A lamp arm's inner bar is a U of 0.91 mm steel strip, 15.4 mm wide inside. At each of its pivots a 6 mm pin passes through, and disc springs press the whole stack together with 440 N to give the joint its friction. This part sits on the pin between the bar's walls and keeps them from being pressed inward. The discs are squeezed by only 0.6 mm, and any error in the part's length adds to or takes from that. A flat lead passes 4.7 mm from the pin's axis, so the part must stay within 4.5 mm of it. There are four in a lamp: 80,000 a year, used indoors.

This is a spacer in pure compression, so a piece of tube is enough. I choose precision steel tube, S235, with a 6.2 mm bore that slides on the 6 mm pin and an outside of 8 mm, which clears the lead by 0.7 mm. The ring's area is 20 mm², so 440 N gives 22 MPa.

The length is what counts. It is 15.38 mm, the bar's inside width, held to ±0.15 mm. That error is a quarter of the discs' squeeze, about as much as the joint's friction can stand, and a saw with a good stop can hold it. Turning each sleeve would be closer, for steadier friction, but slower. The cut pieces are zinc plated against rust.

The model, in OpenSCAD:

```openscad
// Bar sleeve.

$fn = 96;

// between the plates lie a nylon washer on each side, and beside a bar a collar too
gap = 22;
friction_t = 0.8;
collar_t = 1.6;
channel_w = gap - 2 * friction_t;
strip_t = 0.91;
bar_w = channel_w - 2 * collar_t;
sleeve_d = 8;
sleeve_bore = 6.2;
bar_sleeve_l = bar_w - 2 * strip_t;

linear_extrude(height = bar_sleeve_l)
    difference() {
        circle(d = sleeve_d);
        circle(d = sleeve_bore);
    }
```
